- Job: upright at a front corner of a welding bench, from its levelling foot to the table board.
- Heights above the floor: the foot and its end fitting fill the lowest 11 mm; the board's underside is at 694 mm. The foot has an M10 stud on the leg's axis.
- Two mild steel tubes, 50.8 mm square, are welded to the rear face, centred at 668.6 mm and 56 mm.
- A sheet steel saddle, 51.5 mm wide, is welded to the inner side face at the top.
- Load: 450 N down when the bench rocks on two feet, and 120 N sideways at the top.
- Dry workshop, knocked by shoes and chairs.
- 400 a year.

The leg is a plain length of square steel tube, 683 mm long, which is 694 less the 11 mm of the foot. Mild steel welds to the rail, stretcher and saddle. The 50.8 mm section matches the two tubes behind it, so the frame's faces are flush.

Strength doesn't set the wall. With the whole 120 N on one leg, held only at its foot, the bending moment is 82 N m. Over 4.6 cm³ that is 18 MPa, far below the steel's 235 MPa. A 1.5 mm wall is therefore ample and keeps the leg at 1.6 kg; 3 mm would nearly double that.

Both ends are sawn square and left open. The lower one takes a bought threaded plug for the foot's M10 stud. The leg has no holes, so sawing is the only step before welding. It is powder coated with its side frame.

The model, in CadQuery:

```python
"""Front leg. It stands on z = 0, which is 11 mm above the floor."""

import cadquery as cq

TOP_Z = 715
SLAB_T = 18
MAT_T = 3
TOP_T = SLAB_T + MAT_T
UNDER_Z = TOP_Z - TOP_T
TUBE = 50.8
TUBE_R = 3
TUBE_WALL = 1.5
FOOT_H = 7
PLUG_HEAD = 4
LEG_Z = FOOT_H + PLUG_HEAD
LEG_L = UNDER_Z - LEG_Z


def rounded_bar(size, radius, length):
    return cq.Workplane("XY").rect(size, size).extrude(length).edges("|Z").fillet(radius)


leg = rounded_bar(TUBE, TUBE_R, LEG_L).cut(
    rounded_bar(TUBE - 2 * TUBE_WALL, TUBE_R - TUBE_WALL, LEG_L)
)

result = leg
```
